Behind the drive wheel of a beading machine, the wheel's hub, 89.88 mm across, turns at 16 rpm inside a 20 mm plate bored to 100 mm, and the bearing between them should have 0.12 mm of play. From the plate's front face, the middle of the wheel's teeth is 33.5 mm in front, the shaft's next bearing 221 mm in front, and the hub's straight part runs from 6.5 mm in front to 23.5 mm behind, and shifts 2.6 mm each way. The wheel's teeth push with 1,200 N m / 0.102 m / cos 20° = 12.5 kN, to either side and 20° upward. A gear on the same shaft, its middle 153.5 mm in front, hands about half the torque to the upper shaft, and is pushed with 600 N m / 0.063 m / cos 20° = 10.1 kN, to the same side and about 20° downward; grease enters the plate's bore at mid-thickness through a 5 mm hole, 38 mm below the axis, and 60 bearings are needed a year.

With 5 mm between hub and plate, and a slow, greased journal, a pressed bush of CuSn12 is the simple answer. Taken as a beam on two bearings, the shaft passes on 12.5 × 187.5 / 231 = 10.1 kN of the wheel's push and 10.1 × 67.5 / 231 = 3.0 kN of the gear's. Together they make 12.6 kN, 11° above level, or 7.0 MPa on 90 × 20 mm.

It is as long as the plate is thick. When the shaft shifts, the hub's straight part still covers from 3.9 mm in front to 20.9 mm behind the plate's front face, so the bush never runs on the hub's corner radius.

The outside is turned to 100.08 mm and the bore to 90.07 mm, which closes to 90 mm once pressed in.

Grease arrives low on one side. A groove round the seat leads it to the top, and a 3 mm hole takes it through to a way along the bore. The load lies 70° (wheel alone) to 79° (wheel and gear) away from the top in either direction, so the way never cuts the loaded surface.

The model, in FreeCAD:

```python
"""Tail bush. z = 0 is the plate's front face, +z points to the back and +x up. Grease runs round its seat and through a hole to a way along the top of its bore, where the load never lies."""

import FreeCAD as App
import Part
from FreeCAD import Vector

GREASE_HOLE = 4
GREASE_GROOVE = 6
GREASE_WAY = 4
GREASE_DEPTH = 1
PRESS = 0.08
SEAT_GIVE = 0.01
LEAD_IN, LEAD_IN_L = 0.7, 1.5  # the chamfer by which a bush is pressed in
TAIL_JOURNAL = 90
TAIL_SEAT = 100
TAIL_T = 20
PX = Vector(1, 0, 0)
PZ = Vector(0, 0, 1)


def turned(points):
    """A round piece, through the (diameter, z) of half its section."""
    corners = [Vector(d / 2, 0, z) for d, z in points]
    return Part.Face(Part.makePolygon(corners + corners[:1])).revolve(Vector(0, 0, 0), PZ, 360)


def grease_groove(diameter, middle):
    """A groove round a bore or a seat of a bearing."""
    return turned([(diameter + 2 * a * GREASE_DEPTH, middle + b * GREASE_GROOVE / 2) for a, b in ((-1, -1), (1, -1), (1, 1), (-1, 1))])


def grease_way(bore, start, end):
    """A groove along the +x side of the bore of a bearing."""
    return Part.makeBox(bore / 2 + GREASE_DEPTH, GREASE_WAY, end - start, Vector(0, -GREASE_WAY / 2, start))


def bush(bore, seat, length, press=PRESS):
    """A bronze bush from z = 0 on. It is bored oversize, and closes to its size when it is pressed in."""
    inside, outside = bore + press - SEAT_GIVE, seat + press
    return turned([
        (bore + 2, 0),
        (outside - 1, 0),
        (outside, 0.5),
        (outside, length - LEAD_IN_L),
        (outside - 2 * LEAD_IN, length),
        (bore + 2, length),
        (inside, length - 1),
        (inside, 1),
    ])


part = bush(TAIL_JOURNAL, TAIL_SEAT, TAIL_T)
part = part.cut(grease_groove(TAIL_SEAT + PRESS, TAIL_T / 2))
part = part.cut(Part.makeCylinder((GREASE_HOLE - 1) / 2, TAIL_SEAT, Vector(0, 0, TAIL_T / 2), PX))
part = part.cut(grease_way(TAIL_JOURNAL, 0, TAIL_T))

result = part
Part.show(result)
```
